Round the neck of a robot's base runs a strip of LEDs that tells people the arm is live. The strip needs a green, see-through guard that shows from every side and keeps coolant out; we need 500 a year. The neck is 221 mm across and rises 42 mm from a flat ledge, which is 234 mm across. Measured from the ledge, the strip lies between 16 and 28 mm up, and its LEDs reach a radius of 112 mm. Above the neck the shoulder turns, 2 mm clear, so nothing may stand higher than the neck. Nothing may stand out past the ledge either. It goes on from above before the shoulder is fitted, and has to survive knocks.

A split guard would have two seams for coolant to enter, and it can go on before the shoulder, so it is one closed ring. Green polycarbonate takes knocks and lets the light through, and moulding gives the ring its finished surface.

The wall is 3 mm. Its outside radius is 116.2 mm at the foot, inside the ledge's 117, and the inside clears the LEDs by about 0.8 mm. Both faces lean in by 0.6 mm toward the top, so the ring releases from the mould.

At the top a 3 mm lip turns in to a radius of 111 mm and closes the space above the strip. It leaves 0.5 mm to the neck for silicone, which also beds the foot on the ledge. The ring is 42 mm high, level with the neck, so it stays clear of the turning shoulder.

The model, in FreeCAD:

```python
"""Light ring lens. One seamless ring, which goes over the neck before the shoulder does."""

import FreeCAD as App
import Part
from FreeCAD import Vector

SEAM = 2  # gap between two links at a joint
J1_FACE = 240
GATE = (5, 2)  # wide and high: a flat on each moulding's rim, at which its gate is cut
LEDGE = 196
NECK_R = 110.5
LENS_WALL, LENS_R, LENS_TAPER, LENS_BED = 3, 116.2, 0.6, 0.5  # the last is the silicone between its lip and the neck


def chamfered(points):
    """The outline (r, z) of a turned section; a third number breaks that corner."""
    out = []
    for before, point, after in zip([points[-1], *points], points, [*points[1:], points[0]]):
        here = Vector(point[0], 0, point[1])
        if len(point) > 2:
            for p in (before, after):
                out.append(here + (Vector(p[0], 0, p[1]) - here).normalize() * point[2])
        else:
            out.append(here)
    return out


def half_section(points):
    outline = chamfered(points)
    return Part.Face(Part.makePolygon([*outline, outline[0]]))


def gate_flat(place):
    """At the given place, on a rim that looks along y."""
    return Part.makeBox(GATE[0], 1.5, GATE[1], place + Vector(-GATE[0] / 2, -1.5, 0))


LENS_GATE = Vector(0, LENS_R + 0.1, 0)


def lens_section():
    high, inner = J1_FACE - SEAM - LEDGE, LENS_R - LENS_WALL
    return [(inner, 0), (LENS_R, 0), (LENS_R - LENS_TAPER, high, 1), (NECK_R + LENS_BED, high), (NECK_R + LENS_BED, high - LENS_WALL), (inner - LENS_TAPER, high - LENS_WALL)]


ring = half_section(lens_section()).revolve(Vector(0, 0, 0), Vector(0, 0, 1), 360)
ring = ring.fuse(gate_flat(LENS_GATE)).removeSplitter()

result = ring
Part.show(result)
```
